Two brittle magnet rings have to turn with a motor's shaft, one for a tachogenerator and one for position switches. Distances run forward from the circlip that stops this part at the rear, in mm.
- Shaft: 24.02 diameter up to a shoulder at 42, key 8 x 7 x 25, standing 3 proud. A bearing's circlip limits the room at 44.5.
- Tachogenerator ring: bore 44, outside 51, at 15 to 27.
- Switch ring: bore 38, outside 51, at 4 to 9. It faces a fixed circuit board at 1.4 to 3, whose bore is 36.
- Both rings are bonded on from the rear after this part is pressed on, and need a stop.
- A shield with a 56 hole is drawn over the whole at assembly.
- The magnets need iron behind them. 2000 rpm, no play allowed.
- 3000 a year.

Everything goes on from the rear, so the hub steps down that way. A 48 mm collar stops the tachogenerator's ring at 27 mm. A seat of 43.94 mm carries it, and the end of that seat is the stop for the switch ring on its 37.94 mm seat. Both seats leave 0.03 mm a side for adhesive. A 34 mm nose passes through the board with 1 mm clear all round and takes the press's force, so the seats are not touched.

The magnets want iron behind them and the shape is round, so it is turned from bar in free-cutting steel, with a broached keyway, and blackened. The bore is 24 mm, 0.02 mm tight on the shaft over a length of 42 mm, which leaves no play to blur the signals. The nose still has 1.2 mm of metal at the keyway's corners.

The model, in CadQuery:

```python
"""Tacho hub, from the shaft's shoulder, with z rearward: the circlip that stops it is at z = 42.
A name that ends in _Z is a station, measured from the motor's flange face."""

import cadquery as cq

LEAD_IN = 0.5
SLIP_FIT = 0.03
GLUE_GAP = 0.06
TACHO_SEAT_D = 24
TACHO_KEY = (8, 7, 4, 25, 301)
TACHO_Z = 298
TACHO_HUB_Z, TACHO_HUB_L, TACHO_HUB_D, TACHO_COLLAR_D, TACHO_NOSE_D, TACHO_NOSE_L = 283, 42, 38, 48, 34, 4
RING_ID = 44
HALL_RING_L = 5
TACHO_HUB_END_Z = TACHO_HUB_Z + TACHO_HUB_L
HALL_RING_Z = TACHO_HUB_END_Z - TACHO_NOSE_L - HALL_RING_L


def section(*points):
    """The half section of a round piece: (radius, z) corners."""
    return cq.Workplane("XZ").polyline(points).close()


def hub_keyway(bore, key):
    """How far from the axis a DIN 6885 keyway reaches in a hub."""
    return bore / 2 + key[1] - key[2] + 0.3


def tacho_hub_contour():
    collar, ring_seat, end = TACHO_Z - TACHO_HUB_Z, (RING_ID - GLUE_GAP) / 2, (TACHO_HUB_D - GLUE_GAP) / 2
    hall, nose = HALL_RING_Z - TACHO_HUB_Z, TACHO_HUB_L - TACHO_NOSE_L
    return [(TACHO_COLLAR_D / 2, 0), (TACHO_COLLAR_D / 2, collar), (ring_seat, collar), (ring_seat, hall - LEAD_IN), (ring_seat - LEAD_IN, hall),
            (end, hall), (end, nose - LEAD_IN), (end - LEAD_IN, nose), (TACHO_NOSE_D / 2, nose), (TACHO_NOSE_D / 2, TACHO_HUB_L)]


def make_tacho_hub():
    bore = TACHO_SEAT_D / 2
    hub = section(
        *tacho_hub_contour(), (bore + LEAD_IN, TACHO_HUB_L), (bore, TACHO_HUB_L - LEAD_IN), (bore, LEAD_IN), (bore + LEAD_IN, 0)
    ).revolve(360, (0, 0), (0, 1))
    keyway = cq.Workplane("XY").box(
        hub_keyway(TACHO_SEAT_D, TACHO_KEY), TACHO_KEY[0] + SLIP_FIT, TACHO_HUB_L, centered=(False, True, False)
    )
    return hub.cut(keyway)


result = make_tacho_hub()
```
